Punched slugs collect in a bin in the base of a press. The operator empties it through an opening in front, which this part closes. Heights are from the floor.
- Opening: 340 mm wide, 480 high, centred at 350, in a frame 410 wide.
- Foam seal on the frame: 12.7 mm thick, 25 wide, 410 x 536 outside, centred at 330.
- A fixed apron above starts at 601.
- Hinges: on the left, pins 5 mm in front of the frame's face and 5 mm outside its side, at 180 and 520; their leaves lie along the frame's side.
- Bought quarter-turn latch: needs a 22.3 mm hole, 150 mm right of the middle at 333. Its tongue is made for a door face 22 mm in front of the frame.
- Use: opened by hand several times a shift; oil and knocks.
- 60 a year.

Large, light and often handled, the door is a shallow tray of 1.52 mm DC01: laser-cut, folded on four sides, welded at the corners and powder-coated. The folded rim stiffens the sheet and serves as sealing edge and hinge face.

Its outline, 410 x 536 mm, matches the seal and leaves 3 mm under the apron.

The rim's depth follows from latch and foam. The face must stand 22 mm in front of the frame. With a 13 mm rim, 9 mm remain for foam that is 12.7 mm thick, so the edge presses in by 3.7 mm all round and the latch has something to pull against.

The hinge leaves are welded to the left rim, flush with the frame's side. The only hole is the latch's, 55 mm from the right edge, clear of the rim.

CAD program (FreeCAD, mm):

```python
"""Base door. The origin is the middle of its face, 330 above the floor; x points to the operator's left, y up, z to the frame."""

import FreeCAD as App
import Part
from FreeCAD import Vector

Y, Z = Vector(0, 1, 0), Vector(0, 0, 1)
SHEET = 1.52
HALF = 205  # half the frame's width
DOOR_DEEP = 13
DOOR_ZS = (62, 598)
KNOB_Y, KNOB_Z = -150, 333
DEVICE_HOLE = 22.3


def flange(span, length, deep, t, angle):
    """A bend of inside radius t and the flat behind it, on the +x side of a pan, turned by angle about z."""
    x, y = span / 2 - 2 * t, length / 2 - 2 * t
    corners = [Vector(x, -y, 0), Vector(x, y, 0), Vector(x, y, t), Vector(x, -y, t)]
    profile = Part.Face(Part.makePolygon(corners + corners[:1]))
    bend = profile.revolve(Vector(x, 0, 2 * t), -Y, 90)
    wide = length - 2 * t - 0.4
    flat = Part.makeBox(t, wide, deep - 2 * t, Vector(span / 2 - t, -wide / 2, 2 * t))
    return [s.rotated(Vector(0, 0, 0), Z, angle) for s in (bend, flat)]


def pan(w, h, deep, t):
    """A sheet on z = 0 with four sides bent up, whose corners are welded."""
    sheet = Part.makeBox(w - 4 * t, h - 4 * t, t, Vector(2 * t - w / 2, 2 * t - h / 2, 0))
    sides = []
    for angle, span, length in ((0, w, h), (180, w, h), (90, h, w), (270, h, w)):
        sides += flange(span, length, deep, t, angle)
    return sheet.multiFuse(sides).removeSplitter()


door = pan(2 * HALF, DOOR_ZS[1] - DOOR_ZS[0], DOOR_DEEP, SHEET)
door = door.cut(Part.makeCylinder(DEVICE_HOLE / 2, SHEET, Vector(KNOB_Y, KNOB_Z - sum(DOOR_ZS) / 2, 0)))

result = door
Part.show(result)
```
